A flat cable crosses a robot's wrist joint as a spiral. Design its inner drum, which turns with the wrist by ±130°. Heights are from the outer face of the wrist's hollow steel ring.

- The ring has a 46 mm bore, 24 mm deep. Two M3 threads lie opposite each other on a 53 mm circle. Six other M3 screws on that circle have heads 3 mm high.
- The fixed housing round the spiral is 74 mm across inside, with its ceiling at 20 mm. It is open below, so the drum must carry the cable.
- The cable is 2 mm thick, in two tails that lie one above the other between 5.5 and 19.5 mm. On the drum it may not bend tighter than a 20 mm radius, measured at the middle of its thickness.
- From the drum the tails turn inward and go down through the ring, gripped by a rubber grommet for a 26 mm hole, 12 mm long.
- The cable slides on the drum millions of times, without grease.
- 800 a year.

The cable rubs dry, so I choose acetal, which slides well and is kind to the jacket. The drum needs thin walls at several depths, and moulding gives them in one shot.

The barrel is 40 mm across and tapers to 39.5, so the middle of the cable still bends at more than 20 mm. It has a gap in its wall where the tails turn inward. A flat rim, 73 mm across, carries the spiral and clears the housing by 0.5 mm. The barrel stops 0.5 mm under the ceiling.

Below, the drum stands on two feet, 10 mm wide and 3.2 mm high, round its screws. They lift the rim 0.2 mm clear of the other screw heads. With 1.8 mm of rim, the cable's floor is at 5 mm. A spigot of 45.6 mm centres the drum in the ring.

The hub hangs inside the ring's bore and holds the grommet over its full 12 mm. Walls are 1.3 to 2.5 mm thick, less only at the spigot's bevelled tip, and the barrel has 1° of draft.

The model, in CadQuery:

```python
"""Coil drum. It turns with the wrist, and its spigot enters the ring's bore by 4. The cable is gripped in its hub, folded, and led out through the gap in its barrel.
z = 0 lies 2 above the ring's outer face, so the brief's heights are 2 more than those here."""

import math
import cadquery as cq

CLEAR = {3: 3.4, 4: 4.5, 5: 5.5, 6: 6.6, 8: 9, 10: 11, 12: 13.5}
SINK = {3: 6.5, 4: 8, 5: 10, 6: 11, 8: 15, 10: 18, 12: 20}  # counterbores
J5_RING_BORE = 46
J5_RING_BOLTS = (53, 6)
COIL_TURNS = 2.5
COIL_DRUM_D = 40
COIL_BORE = 74
COIL_WALL = 2.5
COIL_LID = 2
COIL_WEB = 1.8
MOULD_DRAFT = 1
COIL_FOOT, COIL_FLOOR, COIL_HIGH, COIL_SPIGOT = -2, 3, 18, 14  # the ring's end; the cable's lane; the drum's length in the ring
COIL_EXIT = 230
DRUM_SCREWS = (J5_RING_BOLTS[0], 2, 30)
LEAD_WAY_D = 26
GROMMET_L = 12


def circle_of(d, count, start=0):
    return [(d / 2 * math.cos(a), d / 2 * math.sin(a)) for a in (math.radians(start + 360 * k / count) for k in range(count))]


def polar(r, angle):
    return r * math.cos(math.radians(angle)), r * math.sin(math.radians(angle))


def turned(profile):
    """A solid of revolution about Z from (radius, height) corners."""
    return cq.Workplane("XZ").polyline(profile).close().revolve(360, (0, 0, 0), (0, 1, 0))


COIL_START = COIL_EXIT + 360 * COIL_TURNS

hub, barrel, spigot, rim, t = LEAD_WAY_D / 2, COIL_DRUM_D / 2, J5_RING_BORE / 2 - 0.2, COIL_BORE / 2 - 0.5, COIL_LID
inside, end, web = barrel - COIL_WALL, COIL_FOOT - COIL_SPIGOT, COIL_FLOOR - COIL_WEB
shelf, draft = end + GROMMET_L, 0.15
screws = circle_of(*DRUM_SCREWS)

drum = turned([(hub - draft, end), (hub + t - draft, end), (hub + t, shelf - t), (inside + t - 2 * draft, shelf - t), (inside + t - draft, web), (rim, web), (rim, COIL_FLOOR),
               (inside, COIL_FLOOR), (inside - draft, shelf), (hub, shelf)])
drum = drum.union(turned([(spigot - 1.4, shelf - t), (spigot - 0.7, shelf - t), (spigot - draft, shelf - t + 0.5), (spigot, web), (spigot - 1.4 - draft, web)]))

foot = turned([(0, 0), (5, 0), (5 + draft, web - COIL_FOOT), (0, web - COIL_FOOT)])
for x, y in screws:
    drum = drum.union(foot.translate((x, y, COIL_FOOT)))  # it stands on these, clear of the heads of the ring's screws

first, last = COIL_START + 65, COIL_START + 65 + 290
wall = (
    cq.Workplane("XY", origin=(0, 0, COIL_FLOOR))
    .moveTo(*polar(barrel, first))
    .threePointArc(polar(barrel, (first + last) / 2), polar(barrel, last))
    .tangentArcPoint(polar(inside, last), relative=False)
    .threePointArc(polar(inside, (first + last) / 2), polar(inside, first))
    .tangentArcPoint(polar(barrel, first), relative=False)
    .close()
    .extrude(COIL_HIGH - COIL_FLOOR - 0.5, taper=MOULD_DRAFT)
)
drum = drum.union(wall)

screw_way = turned([(0, -1), (CLEAR[3] / 2, -1), (CLEAR[3] / 2, 1.5), (SINK[3] / 2, 1.5), (SINK[3] / 2 + draft, 6), (0, 6)])
for x, y in screws:
    drum = drum.cut(screw_way.translate((x, y, COIL_FOOT)))

result = drum
```
